A line guide on a fishing rod has two rollers; two of these close the sides at each roller and hold the ends of its fixed shaft. From the aluminium frame's outer face as datum, a 16 mm bore runs inward and the roller's face lies 2 mm in; the roller must keep 0.1 to 0.5 mm of end play in all. The stainless shaft is 4.96 mm across and ends 0.85 mm outside the datum. An M3 screw with a 6.9 mm flange, 0.7 mm thick, goes into the shaft's end and must clamp this piece, not the shaft. Each side carries up to 58 N, in salt water, where steel and aluminium should not touch. 1,200 a year.

Keeping steel off aluminium asks for a plastic, and acetal is stiff, takes up little water and turns precisely from rod.

A 15.96 mm spigot locates in the bore. It reaches 1.8 mm in, which leaves 0.2 mm to the roller on each side. An 18 mm flange bears on the frame's face, 1.8 mm thick with its outer edge rounded to 1.4 mm.

The shaft lies in a 4.97 mm hole. Allowing for its chamfered end, it bears over 2.45 mm: 58 / (4.96 × 2.45) is under 5 MPa, little for acetal.

The screw's flange sits in a recess 7.5 mm across and 0.8 mm deep. Its floor is 1 mm outside the frame, 0.15 mm beyond the shaft's end, so the screw clamps the cap first. If overtightened, it stops on the shaft before it crushes the plastic.

The model, in CadQuery:

```python
"""Large cap."""

import cadquery as cq

FRAME_W = 15
LARGE_BORE = 16
ROLLER_W = 11
END_PLAY = 0.4
CAP_LIP, CAP_R, RECESS_D = 1, 1.4, 7.5
CAP_H, CAP_PLAY, CAP_HOLE_D, RECESS_DEPTH = 1.8, 0.04, 4.97, 0.8
CAP_SPIGOT_L = (FRAME_W - ROLLER_W - END_PLAY) / 2

bore = LARGE_BORE

spigot, rim, seat = (bore - CAP_PLAY) / 2, bore / 2 + CAP_LIP, CAP_H - RECESS_DEPTH

result = (
    cq.Workplane("XY")
    .moveTo(-CAP_SPIGOT_L, CAP_HOLE_D / 2)
    .lineTo(-CAP_SPIGOT_L, spigot)
    .lineTo(0, spigot)
    .lineTo(0, rim)
    .lineTo(CAP_H - CAP_R, rim)
    .tangentArcPoint((CAP_H, rim - CAP_R), relative=False)
    .lineTo(CAP_H, RECESS_D / 2)
    .lineTo(seat, RECESS_D / 2)
    .lineTo(seat, CAP_HOLE_D / 2)
    .close()
    .revolve(360, (0, 0, 0), (1, 0, 0))
)
```
